Sheets of several lengths are picked up by one gripper, so each suction cup sits on an arm that a fitter can reset. The datum is the centre line of the rail that carries the arm.

- The rail is 22 mm wide and has two M5 threads, 14 mm apart along it. The arm lies across it.
- The cup's stem has an M12 thread and a 16 mm shoulder.
- The cup must be settable anywhere from 40 to 130 mm outside the datum.
- On the inner side the arm may run 130 mm at most, because an equal one comes from opposite.
- A knock pushes the cup along its axis with 150 N.
- The arm must not turn on the rail.

The gripper has four; 4,000 a year are needed.

Two parallel slots, one for each screw, let the arm slide. They are 5.5 mm wide and run from 30 to 140 mm behind the stem, which sets the cup 33 to 137 mm from the rail's centre line. The arm ends 152 mm behind the stem, so at the inner setting it runs 119 mm past that line.

The slots alone don't stop the arm turning. With 0.25 mm of play on each side of a screw it swings about 15° either way while the screws are loose, so the fitter must square it to the rail before tightening them. Then friction holds it. At 4 N m each M5 screw clamps with about 4,000 N, and at a friction of 0.15 the two, each 7 mm from the middle, resist 2 × 4,000 × 0.15 × 7 = 8,400 N mm. That is 61 N sideways on a cup at the outer setting; the knock, along the cup's axis, doesn't turn the arm.

The slots leave 19 of the 30 mm width. At the outer setting the cup is 126 mm from the rail's edge, so the knock makes 150 × 126 = 18,900 N mm. On a 19 × 6 mm section that is 166 MPa. 7075 carries it about three times over, where 6061 would have little more than half that margin. The stem passes through a 12.5 mm hole, and the end round it is rounded to 15 mm radius. A flat shape like this needs only laser cutting, tumbling and anodising.

The part in build123d (millimetres):

```python
"""Cup arm. The stem stands at the origin, and the arm runs toward +x."""

from build123d import *

FRAME_T = 6
SLOT_WIDTH = 5.5
ARM_WIDTH = 30
ARM_LENGTH = 152
ARM_SLOTS = 14
ARM_SLOT = (30, 140)

with BuildPart() as arm:
    with BuildSketch():
        Circle(ARM_WIDTH / 2)
        Rectangle(ARM_LENGTH, ARM_WIDTH, align=(Align.MIN, Align.CENTER))
        Circle(12.5 / 2, mode=Mode.SUBTRACT)
        with Locations(*[(sum(ARM_SLOT) / 2, k * ARM_SLOTS / 2) for k in (-1, 1)]):
            SlotOverall(ARM_SLOT[1] - ARM_SLOT[0], SLOT_WIDTH, mode=Mode.SUBTRACT)
    extrude(amount=FRAME_T)

result = arm.part
```
